- Top plate under the lid of a benchtop centrifuge, carrying hinges and locks. Spills must not pass its edges.
- Coordinates in mm from the housing's middle, x right, y rear. Inner faces: sides x ±333, rear panel y 308; a 3 mm foam strip seals there, pressed to 2.
- Front panel: flange on top, bedded in non-setting sealant, y −217 to −193, M4 screws at y −200, x −280/−130/−10/190/315.
- Chamber, centre (89, 35): bowl gasket grips an edge at radius 219; M6 joints at radius 261, at 38°, 63°, 117°, 142°, 218°, 322°. Sides: M6 (±312, −152/270). Partition: M4 (−172, −180/250).
- Hinges: M5 studs (−65/−33/211/243, 293). Pushing the open lid with 100 N presses each down with 0.8 kN.
- Gas springs sweep x −92/270 ±12, y 203 to 287.
- Strikers, 18 across: (−91/269, −172). Lock brackets below, located at ±18 from them, y −200; pull 326 N.
- 600 a year.

The hinges decide the thickness. They stand behind the last joints to the chamber, so the plate bends there when someone pushes the open lid. In 4 mm S235 I estimate 180 MPa, still to be tested, against a yield of 235. A 3 mm plate would see 180 × (4/3)² = 320 MPa and stay bent.

The plate is laser-cut, flat and powder-coated. At 4 mm it also gives the front panel's M4 screws 5.7 turns of thread, so no nuts are needed under a closed deck.

Its outline stays 2 mm inside the side and rear panels, the gap that presses the foam strip by a third. The front edge lies under the front panel's flange, where the sealant keeps spills from creeping through the lap.

The chamber opening is 438 mm across, for the gasket. Slots of 27 × 92 mm leave 4 mm before and behind the sweep of the gas springs. The strikers' holes are 22 mm, 2 mm clear all round, so the lid may sit slightly off. Four 5.1 mm holes take pins that hold the lock brackets in place for welding.

CAD program (OpenSCAD, mm):

```openscad
// Deck.

$fn = 96;

HALF_W = 335;
FRONT = -310;
REAR = 310;
PANEL = 2;
PLATE = 4;
INSIDE = HALF_W - PANEL;
BACK = REAR - PANEL;
CREASE_Z = 310;
BROW_Z = 410;
LEAN = 43;
BROW_Y = FRONT + (BROW_Z - CREASE_Z) * tan(LEAN);
DECK_Z = BROW_Z - PANEL;
UNDER_DECK = DECK_Z - PLATE;
LUG_HOLE = 21;
PILOT = 5.1;  // holes that are pinned together for welding
BROW_SCREWS = [for (x = [-280, -130, -10, 190, 315]) [x, -200]];
WALL_X = -157;  // partition
WALL_TOP_SCREWS = [for (y = [-180, 250]) [WALL_X - 15, y]];
CX = 89;
CY = 35;
BOWL_R = 215;
GUARD_R = 240;
GUARD_LUGS = [38, 142, 218, 322];
HINGE_LUGS = [63, 117];  // tie the deck to the guard, the chamber's outer wall, just ahead of each hinge
HINGE_Y = 306;
HINGE_X = [CX - 138, CX + 138];
DECK_LEAF = 13;
LEAF_STUDS = [for (x = HINGE_X, u = [-16, 16]) [x + u, HINGE_Y - DECK_LEAF]];
LOCK_X = [CX - 180, CX + 180];
LOCK_Y = -172;
LOCK_PILOTS = [[-18, 28], [18, 28]];  // from each striker's centre: to either side, and ahead
STRUT_X = [CX - 181, CX + 181];
STRUT_SLOT = [27, 92];
STRUT_SLOT_Y = 245;
STRIKER_HOLE = 22;
DECK_SEAL = 2;
eps = 0.01;

GUARD_SCREWS = [for (a = concat(GUARD_LUGS, HINGE_LUGS))
    [CX, CY] + (GUARD_R + LUG_HOLE) * [cos(a), sin(a)]];
SIDE_SCREWS = [for (way = [-1, 1], y = [-152, 270]) [way * (INSIDE - LUG_HOLE), y]];

module rounded(size, r) {
    offset(r = r) offset(delta = -r) square(size, center = true);
}

module deck_outline(inset) {
    front = BROW_Y + PANEL + inset;
    rear = BACK - inset;
    translate([0, (front + rear) / 2])
        rounded([2 * (INSIDE - inset), rear - front], DECK_SEAL + 1 - inset);
}

module holes(d, places) {
    for (p = places) translate(p) circle(d = d);
}

translate([0, 0, UNDER_DECK])
linear_extrude(PLATE)
difference() {
    deck_outline(DECK_SEAL);
    translate([CX, CY]) circle(BOWL_R + 4, $fn = 360);
    for (x = STRUT_X) translate([x, STRUT_SLOT_Y]) rounded(STRUT_SLOT, 5);
    holes(7, concat(GUARD_SCREWS, SIDE_SCREWS));
    holes(4, BROW_SCREWS);
    holes(6, LEAF_STUDS);
    holes(STRIKER_HOLE, [for (x = LOCK_X) [x, LOCK_Y]]);
    holes(4.5, WALL_TOP_SCREWS);
    holes(PILOT, [for (x = LOCK_X, p = LOCK_PILOTS) [x + p[0], LOCK_Y - p[1]]]);
}
```
